Three microswitches have to stand in line beside a moving cam, ten sets a year.

Heights are from the head plate's top, distances from the rear face of an upright side plate. The side plate is 8 mm thick and ends at 87 mm. It has 3.4 mm holes at 14, 21 and 80 mm, all on one line, to hold this part. The cam, 12 mm across, runs parallel to the plate with its axis at 31 mm.

The switches centre at 38, 107 and 132 mm. Each is held by two M2 screws 9.5 mm apart in height, nominally 10.8 mm from the plate, and must slide at least 1 mm towards or away from the cam. Their flat sides lie against this part, 3.2 mm from the cam's axis. The lowest switch's two outer tabs, 8 mm above and below its centre, are wired from this part's far side; the wires must not chafe. The only loads are the lever springs.

The top switch sits 45 mm above the side plate's end, so the part is a stiff bar that reaches past it. It is milled from 6061-T6 plate, 131 mm long and 6 mm thick, and starts 10 mm above the head plate.

It is 22 mm wide. The cam's crest passes at 31 - 6 = 25 mm, which leaves 3 mm. Above the side plate's end it narrows to 16 mm, with a 4 mm fillet at the step.

Three M3 threads, 8 mm deep, are tapped into the edge that meets the side plate. Six millimetres of thickness leaves 1.5 mm of metal either side of them.

Each switch gets two slots, 2.6 mm wide, which let its M2 screws move 1.2 mm each way, square to the cam's path. Two 3 mm holes beside the lowest switch take rubber grommets for its wires.

The part in build123d (millimetres):

```python
"""Switch bar.

x runs from the side plate's rear face towards the cam, and y up from the bar's lower end, 10 above the head plate's top.
The switches lie against the face at z = 0. In the constants the head plate's top is at 441 (HEAD_TOP).
"""

from build123d import *

BREAK = 0.5  # edge breaks and lead-ins
PITCH = {2: 0.4, 3: 0.5, 4: 0.7, 5: 0.8, 6: 1, 10: 1.5}  # ISO metric coarse
RUN_OUT = 3  # pitches of drilled hole under a blind thread
GROMMET_HOLE = 3
FLANGE_W = 207
FLANGE_T = 11
ROD_FLANGE_T = 21
FLANGE_TOP = FLANGE_W + FLANGE_T + ROD_FLANGE_T
STOP_L = 17.5
BUFFER_H = STOP_L + 0.5
BLOCK_W = 291
BLOCK_T = 42
MANIFOLD_W, MANIFOLD_T = BLOCK_W + BLOCK_T, 26
MANIFOLD_TOP = MANIFOLD_W + MANIFOLD_T
HEAD_W, HEAD_T = 433, 8
HEAD_TOP = HEAD_W + HEAD_T
HEAD_FRONT = -54
TRAVEL_IN, TRAVEL_OUT = BLOCK_W - FLANGE_TOP - BUFFER_H, HEAD_W - BUFFER_H - MANIFOLD_TOP
PLATE_H = 87
PLATE_T = 8
EDGE_THREAD = 8
CAM_V = -15
CAM_W = 508
CAM_D = 12
SWITCH_HOLES = 9.5
SWITCH_PRESSED = 14.2
SWITCH_ROLLER = 7
SWITCH_LAP = 2
SWITCH_TABS = (-8, 0.8, 8)
SWITCH_V = CAM_V - CAM_D / 2 - SWITCH_PRESSED
SWITCH_SLIDE, SWITCH_SLOT = 1.2, 2.6  # each switch is slid up to the cam until it clicks, and 0.5 further: this covers trip heights of 14.5 +/- 1
ORIGIN_W = 548  # the middle switch, which is turned round and trips when the cam has moved 42 up from CAM_W
SWITCH_WS = (CAM_W - TRAVEL_IN - SWITCH_LAP + SWITCH_ROLLER, ORIGIN_W, CAM_W + TRAVEL_OUT + SWITCH_LAP + SWITCH_ROLLER)  # inner limit, origin, outer limit
BAR_W = 451
BAR_L = 131
BAR_WIDE = 22
BAR_STEP = 6
BAR_T = 6
BAR_FILLET = 4
BAR_V = HEAD_FRONT + PLATE_T
BAR_SCREW_WS = (455, 462, 521)
LOOM_D = 4
LOOM_BAND = 1.2
LOOM_V = BAR_V + LOOM_BAND + LOOM_D / 2
HIGH = (Align.CENTER, Align.CENTER, Align.MAX)
SWITCH_SCREWS = [(-SWITCH_HOLES / 2, 0), (SWITCH_HOLES / 2, 0)]
BAR_SLOTS = [(SWITCH_V - BAR_V, w + x - BAR_W) for w in SWITCH_WS for x, _ in SWITCH_SCREWS]
BAR_WIRES = [(LOOM_V + 0.8 - BAR_V, SWITCH_WS[0] - x - BAR_W) for x in SWITCH_TABS[::2]]


def under(points, z=0):
    return [Location((x, y, z), (180, 0, 0)) for x, y in points]


def facing(points, way):
    return [Plane(origin=p, z_dir=way).location for p in points]


def holes(places, d, depth):
    with Locations(*places):
        Cylinder(d / 2, depth, align=HIGH, mode=Mode.SUBTRACT)


def blind_threads(places, m, depth, pitch=None):
    pitch = pitch or PITCH[m]
    holes(places, m, depth)
    holes(places, m - pitch, depth + RUN_OUT * pitch)


def borders(part):
    """The outer edges of a plate's two broad faces."""
    flats = part.faces().filter_by(Plane.XY).sort_by(Axis.Z)
    return flats[0].outer_wire().edges() + flats[-1].outer_wire().edges()


def bar_outline():
    step = HEAD_TOP + PLATE_H - BAR_W
    with BuildSketch() as outline:
        Polygon((0, 0), (BAR_WIDE, 0), (BAR_WIDE, BAR_L), (BAR_STEP, BAR_L), (BAR_STEP, step), (0, step), align=None)
        fillet(outline.vertices().sort_by_distance((BAR_STEP, step, 0))[0], BAR_FILLET)
    return outline.sketch


def switch_slot():
    with BuildSketch() as slot:
        SlotCenterToCenter(2 * SWITCH_SLIDE, SWITCH_SLOT)
    return slot.sketch


slot = switch_slot()
with BuildPart() as bar:
    extrude(bar_outline(), BAR_T)
    chamfer(borders(bar), BREAK)
    with BuildSketch():
        with Locations(*BAR_SLOTS):
            add(slot)
    extrude(amount=BAR_T, mode=Mode.SUBTRACT)
    holes(under(BAR_WIRES), GROMMET_HOLE, BAR_T)
    blind_threads(facing([(0, w - BAR_W, BAR_T / 2) for w in BAR_SCREW_WS], (-1, 0, 0)), 3, EDGE_THREAD)

result = bar.part
```
